- Closes the inboard side of a wheel with a motor inside; turns with the wheel and holds its inboard bearing.
- Datum: tyre's middle plane, z outboard (mm).
- Wheel hub: face at z -26.5, a closed ring from 159 to 165 diameter with six separate ribs inside it; the ribs carry the 137.1 bore and six M4 threads on a 148 circle.
- Tyre: its bead ends at z -26.5 on a 165 seat and needs a stop up to 183 diameter. It goes on before this part.
- Bearing: 35 x 10, z -37 to -27, outer ring pressed in.
- Shaft seal: 30 x 7, z -45 to -38.
- Standing motor parts reach z -22; the vehicle's grommet begins at z -52.
- Loads: up to 945 N radially on the bearing, 304 N along the axle.
- Mud and water. 400 a year.

One part can close the motor, carry the bearing and hold the tyre. The rim runs out to 183 mm as the tyre's inner flange, 3 mm thick, so the six cover screws also trap the tyre.

A spigot of 137.04 mm centres the cover in the hub with 0.06 of clearance, and a chamfer leads it in. From the rim a 3 mm wall slopes inboard to a flat at z -40, well clear of the motor's parts. The bearing sits in a raised housing with its shoulder at the inboard end, which takes the load when the wheel is pushed outward. The seal lies outside it in a 42 mm boss that ends at z -45, 7 mm short of the grommet.

The joint with the hub is sealed with silicone, since water can creep between bare metal faces and past the screws, and the spigot's clearance wouldn't stop it. Before the cover goes on, a 1 mm bead of neutral-cure silicone sealant is laid on the hub's clean, dry face, all the way round on the closed ring outside the screw holes. Further in, the face is only six ribs with gaps between them. The screws then lie inside the bead, so each also gets sealant all round under its head. They are tightened while the sealant is wet, so that the cover still seats on metal and the bearing keeps its place. Whenever the cover comes off, as it must for a new tyre, the old sealant is cleaned away and fresh laid, under the heads too.

A356 is light and casts well. At 400 a year a sand pattern is cheap, and turning such a dish from solid would waste most of the metal. Spigot, flange and both bores are turned true; the sloping wall stays as cast.

The model, in CadQuery:

```python
"""Motor cover."""

import math
import cadquery as cq

RIM_FLANGE_D = 183
RIM_INNER = 26.5
RIM_OUTER = 29.5
HUB_WALL = 3
CAST_LEAN = math.tan(math.radians(1.6))
MAGNET_RING_D = 137
PRESS = 0.02
PILOT_PLAY = 0.1
COVER_SCREW_R = 74
COVER_SCREWS = 6
SPIGOT_D, SPIGOT_H, SPIGOT_LEAD = MAGNET_RING_D + PILOT_PLAY - 0.06, 3.5, 0.6
COVER_RIM_R, COVER_FLAT_R, COVER_FLAT_Z, COVER_BOSS_D, COVER_END = 66.5, 50, -40, 42, -45
INNER_BEARING, INNER_BEARING_Z = (17, 35, 10), -37  # 6003
COVER_MOUTH = INNER_BEARING_Z + INNER_BEARING[2] + 0.5
SEAL = (17, 30, 7)  # DIN 3760
CLEAR = {2: 2.4, 2.5: 2.7, 3: 3.4, 4: 4.5, 5: 5.5, 6: 6.6}  # clearance holes


def cover_casting():
    """The motor's inboard cover before its bores and screw holes; its rim is the tyre's inner flange."""
    flange, spigot = RIM_FLANGE_D / 2, SPIGOT_D / 2
    face, back, lip = -RIM_INNER, -RIM_OUTER, SPIGOT_H - RIM_INNER
    floor = COVER_FLAT_Z + HUB_WALL
    points = [
        (0, COVER_END),
        (COVER_BOSS_D / 2, COVER_END),
        (COVER_BOSS_D / 2, COVER_FLAT_Z),
        (COVER_FLAT_R, COVER_FLAT_Z),
        (COVER_RIM_R, back),
        (flange, back),
        (flange, face),
        (spigot, face),
        (spigot, lip - SPIGOT_LEAD),
        (spigot - SPIGOT_LEAD, lip),
        (spigot - 3.5 + SPIGOT_H / 7, lip),
        (spigot - 3.5, face),
        (COVER_FLAT_R - 1, floor),
        (22, floor),
        (22 - (COVER_MOUTH - floor) * 2 * CAST_LEAN, COVER_MOUTH),
        (0, COVER_MOUTH),
    ]
    section = cq.Sketch().polygon([*points, points[0]])
    for corner in ((22, floor), (COVER_FLAT_R, COVER_FLAT_Z)):
        section = section.reset().vertices(cq.selectors.NearestToPointSelector((*corner, 0))).fillet(3)
    return cq.Workplane("XZ").placeSketch(section.reset()).revolve(360, (0, 0, 0), (0, 1, 0))


def cover_bore():
    """Seats of the bearing (N7) and the shaft seal (H8), from the mouth on."""
    bearing, seal = (INNER_BEARING[1] - PRESS) / 2, SEAL[1] / 2
    return [(bearing + 0.5, COVER_MOUTH), (bearing, COVER_MOUTH - 0.5), (bearing, INNER_BEARING_Z), (seal + 0.3, INNER_BEARING_Z),
            (seal, INNER_BEARING_Z - 0.8), (seal, COVER_END)]


bore = (
    cq.Workplane("XZ")
    .polyline([(0, COVER_MOUTH), *cover_bore(), (0, COVER_END)])
    .close()
    .revolve(360, (0, 0, 0), (0, 1, 0))
)
# inside the bead of silicone on the hub's face, so the screws' heads are sealed too
screw_holes = (
    cq.Workplane("XY")
    .polarArray(COVER_SCREW_R, 0, 360, COVER_SCREWS)
    .circle(CLEAR[4] / 2)
    .extrude(COVER_END)
)

result = cover_casting().cut(bore).cut(screw_holes)
```
